Design the gear on the motor that bends a robot's wrist. The robot needs one, and we build 500 a year.

The motor's shaft is 16 mm thick and ends 36 mm from its shoulder, which is the datum. It has a 5 x 5 mm key and an M5 thread in its end. The mating wheel has 77 teeth of module 2, is 16 mm wide and lies from 39 to 55 mm. Its axis is 127 mm from the motor's. A lip seal for a 35 mm shaft sits between 1 and 8 mm. The opening in the gear case is 105 mm wide, and the gear has to pass it when the motor is changed.

Torque is 8 N m steady and 23 N m at peak, at up to 3,800 rpm, in grease. Other gears in the wrist already use a washer of 24 x 4 mm, which we keep in stock.

With 77 teeth on the wheel, 127 mm between axes needs 50 teeth here. The tip diameter becomes 104 mm, which clears the 105 mm opening by 0.5 mm all round.

The load is light: 23 N m at a 50 mm radius is 460 N. So the teeth are sized by the wheel and not by strength. They are 18 mm wide, from 38 to 56 mm, which overlaps the wheel by 1 mm on both sides and forgives small errors in position.

Behind them is a slim hub, 35 mm across, that doubles as the seal's track. It runs at about 7 m/s, so the whole piece is 16MnCr5, case-hardened and ground.

The keyway runs right through the 16 mm bore, so it can be broached. A recess of 25 mm in the end face, 10 mm deep, takes the washer and an M5 screw head. They draw the gear onto the shaft's shoulder, and nothing sticks out.

The part in CadQuery (millimetres):

```python
"""Bend pinion."""

import math
import cadquery as cq

BACKLASH = 0.14
MODULE, TEETH, START, END = 2, 50, 38, 56
KEY_WIDTH, KEY_HEIGHT, KEY_SUNK = 5, 5, 3
BORE, BORE_END = 16, 46


def sin(angle):
    return math.sin(math.radians(angle))


def cos(angle):
    return math.cos(math.radians(angle))


def tan(angle):
    return math.tan(math.radians(angle))


def half_gap(module, teeth, radius):
    """Half the angle between two involute teeth of 20 degrees, at a radius."""
    pitch = module * teeth / 2
    pressure = math.acos(min(pitch * cos(20) / radius, 1))
    return math.degrees((math.pi * module / 2 + BACKLASH) / (2 * pitch) - tan(20) + math.radians(20) + math.tan(pressure) - pressure)


def spur_teeth(blank, module, teeth, start, end):
    """Cuts the gaps; a tooth stands on x."""
    pitch = module * teeth / 2
    root = pitch - 1.25 * module
    radii = [root, max(pitch * cos(20), root + 0.3), pitch + 0.1 * module, pitch + 1.05 * module]
    left, right = [
        [(r * cos(half_gap(module, teeth, r)), side * r * sin(half_gap(module, teeth, r))) for r in radii]
        for side in (1, -1)
    ]
    gap = (
        cq.Workplane("XY", origin=(0, 0, start - 1))
        .moveTo(*left[1])
        .lineTo(*left[0])
        .lineTo(*right[0])
        .lineTo(*right[1])
        .threePointArc(right[2], right[3])
        .lineTo(pitch + 2 * module, 0)
        .lineTo(*left[3])
        .threePointArc(left[2], left[1])
        .close()
        .extrude(end - start + 2)
        .val()
    )
    gaps = (
        cq.Workplane("XY")
        .polarArray(0, 180 / teeth, 360, teeth)
        .eachpoint(lambda place: gap.moved(place))
    )
    return blank.cut(gaps)


tip = MODULE * (TEETH + 2) / 2
profile = [  # radius and height, with the chamfers
    (BORE / 2 + 0.5, 0), (35 / 2 - 1.5, 0), (35 / 2, 1.5), (35 / 2, START),
    (tip - 0.5, START), (tip, START + 0.5), (tip, END - 0.5), (tip - 0.5, END),
    (25 / 2, END), (25 / 2, BORE_END), (BORE / 2, BORE_END), (BORE / 2, 0.5),
]
keyway_reach = BORE / 2 - KEY_SUNK + KEY_HEIGHT + 0.3
keyway = cq.Workplane("XY").box(keyway_reach, KEY_WIDTH, BORE_END, centered=(False, True, False))

pinion = cq.Workplane("XZ").polyline(profile).close().revolve(360, (0, 0), (0, 1))
pinion = spur_teeth(pinion, MODULE, TEETH, START, END)
pinion = pinion.cut(keyway)

result = pinion
```
